Sliding tray of a rack splice box. It carries front panel, splice cassette and cable ends.

- Datum: centre x = 0, rack front y = 0, underside z = 0.
- Housing: sides x = ±216; lips with top z = 1.7 outside x = ±202, from y = 4.5; guides at z = 12.4 outside x = ±211, y = 12 to 64.
- Stops: tabs outside x = ±200.5, z = 16 to 35.5, rear face y = 3.2. Travel 220.
- Catches: springs on the housing's sides, z = 20 to 32, reach in to x = ±204 at y = 220 and hold the shut drawer by the ends of its rear wall, x = ±206.
- It enters from the rear, under an edge at z = 38.1.
- Panel: rear face y = 2.2, M3 screws at x = ±206.5, z = 10. Adapters behind it reach down to z = 10 within x = ±170.
- Cassette: on an M5 stud at y = 120, keyed at x = ±16.
- Rear: two M20 and two M25 glands, and anchors for strength members and tubes.
- Load: 50 N on the open front, plus 13 N loaded tray.
- Nothing behind y = 290.
- 4,000 a year, standard sheet tools.

One sheet of 1.0 mm HC340LA steel, turret-punched, folded and powder coated, makes floor, slides, rear wall and front lugs.

The rims are channels 10 high that run on behind the wall to y = 260.5, so 36 mm stays in the housing when open. A 50 N load in the middle, with the tray's weight, puts 6.4 N·m on each tail. At about 49 mm³ that is 130 MPa. The same load at one end can reach 245 MPa. That would bend a tail of DC01, which may yield at 140 MPa and so falls short by 105 MPa. HC340LA yields at 340 MPa or more, 1.38 times the stress, and still folds to the inside radius of 1 mm.

The wall is 412 wide, so its ends meet the tabs. It has 25.5 mm U-slots, 20.5 mm holes in flaps that bend, and a strip with twenty tie holes. Four bridges in the floor take cable ties.

The front apron stops at z = 9, under the adapters. Its tapped lugs rise to z = 15 below the tabs and end at x = 210.5, to pass between the guides. Half-sheared pegs key the cassette.

The part in FreeCAD (millimetres):

```python
"""Drawer."""

import math

import FreeCAD as App
import Part
from FreeCAD import Vector

HEIGHT = 43.6
PANEL_T = 1.2
PANEL_Y = 1
PANEL_BACK = PANEL_Y + PANEL_T
FIX_X, FIX_Z = 206.5, 10
FIX_THREAD = 3
T = 1  # HC340LA steel, since DC01 could yield in the tails
BODY_W = 434
BODY_Z = 0.7
BODY_FRONT = 4.5
STROKE, PLAY = 220, 0.5
ENGAGED = 36
DRAWER_W, DRAWER_Z, RIM_H = BODY_W - 2 * (T + PLAY), BODY_Z + T, 10
RIM_FLANGE, TAIL_END = 5.5, BODY_FRONT + STROKE + ENGAGED  # the rims are channels, and run on behind the wall as tails
FLOOR_Z = DRAWER_Z + T
APRON_TOP, LUG_X, LUG_TOP, COLLAR_H = 9, (172, 210.5), 15, 1  # the floor's upturned front, with tapped lugs for the panel
WALL_Y, WALL_W, WALL_TOP = PANEL_BACK + T + STROKE, 412, 36.5
SLIT, BEND_SLIT, WALL_RELIEF, CORNER_CUT = 2, 4, 2.5, 3
SLIT_Y, SLIT_Z = WALL_Y - 1.7, 4.5  # where the cuts through the wall's bend begin and end
U_X, U_Z, U_D = 170, 20, 25.5  # for M25 glands
WALL_CORNERS = (U_X - U_D / 2, U_X + U_D / 2, WALL_W / 2)
GLAND_X, GLAND_Z, GLAND_D = 119, 18, 20.5  # for M20 glands, in flaps that bend to an angle
FLAP_W, FLAP_TOP, HINGE_SLIT = 46, 33, 14
STRIP_W, STRIP_TOP, STRIP_SLIT = 103, 22.5, 46  # perforated strip for the strength members
STRIP_HOLE, STRIP_Z, STRIP_PITCH, STRIP_COUNT = 4.2, 12.5, (10, 7), (10, 2)
BRIDGE_L, BRIDGE_W, BRIDGE_H = 22, 4, 2.5  # anchors for cable ties
BRIDGES = [(side * 175, y) for side in (-1, 1) for y in (90, 184)]
FLOOR_HOLE = 3.5
FLOOR_HOLES = [(side * x, y) for side in (-1, 1) for x, y in ((196, 192), (196, 158), (148, 114), (105, 114))]
STUD_D = 5
STUD_Y = 120
PEG_D, PEG_H, PEG_X = 4, 0.6, 16  # half-sheared pegs key the cassette

X_AXIS, Y_AXIS = Vector(1, 0, 0), Vector(0, 1, 0)


def centred_box(width, y, z, y_end, z_end):
    """Box that is symmetric about x = 0."""
    return Part.makeBox(width, y_end - y, z_end - z, Vector(-width / 2, y, z))


def round_sides(box, radius):
    """Fillet the edges along Y."""
    edges = [e for e in box.Edges if abs(e.tangentAt(e.FirstParameter).y) > 0.5]
    return box.makeFillet(radius, edges)


def round_bend(box, radius, y, z):
    """Fillet the edge along X at y and z."""
    edges = [e for e in box.Edges if (e.CenterOfMass - Vector(0, y, z)).Length < 1e-4]
    return box.makeFillet(radius, edges)


def wall_slot(x, z, width, height):
    """Rectangular cutter through the wall, from its lower left corner."""
    return Part.makeBox(width, BEND_SLIT, height, Vector(x, SLIT_Y, z))


def wall_prism(edges):
    """Cutter through the wall from a closed outline."""
    return Part.Face(Part.Wire(edges)).extrude(Vector(0, BEND_SLIT, 0))


# Floor and rims; the rims run on behind the wall as tails
rim_top = DRAWER_Z + RIM_H
drawer = round_sides(centred_box(DRAWER_W, BODY_FRONT, DRAWER_Z, TAIL_END, rim_top), 2 * T)
drawer = drawer.cut(round_sides(centred_box(DRAWER_W - 2 * T, BODY_FRONT, FLOOR_Z, TAIL_END, rim_top - T), T))
drawer = drawer.cut(centred_box(DRAWER_W - 2 * RIM_FLANGE, BODY_FRONT, FLOOR_Z, TAIL_END, FLOOR_Z + RIM_H))
drawer = drawer.cut(centred_box(WALL_W + 2 * WALL_RELIEF, SLIT_Y, 0, SLIT_Y + TAIL_END, HEIGHT))

# Cable entry wall
wall = round_bend(centred_box(WALL_W, SLIT_Y, DRAWER_Z, WALL_Y + T, WALL_TOP), 2 * T, WALL_Y + T, DRAWER_Z)
wall = wall.cut(round_bend(centred_box(WALL_W, SLIT_Y, FLOOR_Z, WALL_Y, WALL_TOP), T, WALL_Y, FLOOR_Z))
flap = wall_slot(GLAND_X + SLIT - FLAP_W / 2, SLIT_Z, FLAP_W, FLAP_TOP - SLIT - SLIT_Z)
flap_cuts = wall_slot(GLAND_X - FLAP_W / 2, 0, FLAP_W, FLAP_TOP).cut(flap)
hinge_slit = wall_slot(GLAND_X + FLAP_W / 2 - SLIT, GLAND_Z - HINGE_SLIT / 2, SLIT, HINGE_SLIT)
gland_hole = Part.makeCylinder(GLAND_D / 2, BEND_SLIT, Vector(GLAND_X, SLIT_Y, GLAND_Z), Y_AXIS)
u_left, u_right = Vector(U_X - U_D / 2, SLIT_Y, U_Z), Vector(U_X + U_D / 2, SLIT_Y, U_Z)
u_arc = Part.Arc(u_left, Vector(U_X, SLIT_Y, U_Z - U_D / 2), u_right).toShape()
u_sides = Part.makePolygon([u_right, Vector(u_right.x, SLIT_Y, HEIGHT), Vector(u_left.x, SLIT_Y, HEIGHT), u_left])
u_cut = wall_prism([u_arc] + u_sides.Edges)
corner = CORNER_CUT * math.sqrt(2) / 2
diamond = [(corner, 0), (0, corner), (-corner, 0), (0, -corner), (corner, 0)]
corner_cuts = Part.makeCompound([
    wall_prism(Part.makePolygon([Vector(x + dx, SLIT_Y, WALL_TOP + dz) for dx, dz in diamond]).Edges)
    for x in WALL_CORNERS
])
strip_end = wall_slot(STRIP_W / 2 - SLIT, 0, SLIT, STRIP_TOP)
strip_slit = wall_slot(SLIT / 2, STRIP_TOP - SLIT, STRIP_SLIT, SLIT)
strip_holes = Part.makeCompound([
    Part.makeCylinder(
        STRIP_HOLE / 2,
        BEND_SLIT,
        Vector(
            (i - (STRIP_COUNT[0] - 1) / 2) * STRIP_PITCH[0],
            SLIT_Y,
            STRIP_Z + (j - (STRIP_COUNT[1] - 1) / 2) * STRIP_PITCH[1],
        ),
        Y_AXIS,
    )
    for i in range(STRIP_COUNT[0])
    for j in range(STRIP_COUNT[1])
])
for opening in (flap_cuts, hinge_slit, gland_hole, u_cut, corner_cuts, strip_end, strip_slit):
    wall = wall.cut(opening).cut(opening.mirror(Vector(0, 0, 0), X_AXIS))
wall = wall.cut(strip_holes)

# Apron, low under the adapters, and its lugs with tapped collars
apron = round_bend(
    centred_box(2 * LUG_X[1], PANEL_BACK, DRAWER_Z, BODY_FRONT, LUG_TOP), 2 * T, PANEL_BACK, DRAWER_Z
)
apron = apron.cut(
    round_bend(centred_box(2 * LUG_X[1], PANEL_BACK + T, FLOOR_Z, BODY_FRONT, LUG_TOP), T, PANEL_BACK + T, FLOOR_Z)
)
apron = apron.cut(centred_box(2 * LUG_X[0], 0, APRON_TOP, BODY_FRONT, HEIGHT))
for side in (-1, 1):
    collar = Vector(side * FIX_X, PANEL_BACK, FIX_Z)
    apron = apron.fuse(Part.makeCylinder((FIX_THREAD + T) / 2, T + COLLAR_H, collar, Y_AXIS))
    apron = apron.cut(Part.makeCylinder(FIX_THREAD / 2, T + COLLAR_H, collar, Y_AXIS))
drawer = drawer.fuse(wall).fuse(apron).removeSplitter()

# Holes, tie bridges and pegs in the floor
for x, y in FLOOR_HOLES:
    drawer = drawer.cut(Part.makeCylinder(FLOOR_HOLE / 2, FLOOR_Z, Vector(x, y, 0)))
drawer = drawer.cut(Part.makeCylinder(STUD_D / 2, FLOOR_Z, Vector(0, STUD_Y, 0)))
end, crest = BRIDGE_L / 2, BRIDGE_L / 2 - BRIDGE_H
under = [(-end, 0), (-crest, BRIDGE_H), (crest, BRIDGE_H), (end, 0)]
outline = under + [(y, z + T) for y, z in reversed(under)] + under[:1]
bridge = Part.Face(Part.makePolygon([Vector(-BRIDGE_W / 2, y, z) for y, z in outline])).extrude(Vector(BRIDGE_W, 0, 0))
for x, y in BRIDGES:
    drawer = drawer.cut(Part.makeBox(BRIDGE_W, BRIDGE_L, FLOOR_Z, Vector(x - BRIDGE_W / 2, y - BRIDGE_L / 2, 0)))
    drawer = drawer.fuse(bridge.translated(Vector(x, y, DRAWER_Z)))
for side in (-1, 1):
    peg = Vector(side * PEG_X, STUD_Y, DRAWER_Z)
    drawer = drawer.fuse(Part.makeCylinder(PEG_D / 2, T + PEG_H, peg))
    drawer = drawer.cut(Part.makeCylinder(PEG_D / 2, PEG_H, peg))

result = drawer.removeSplitter()
Part.show(result)
```
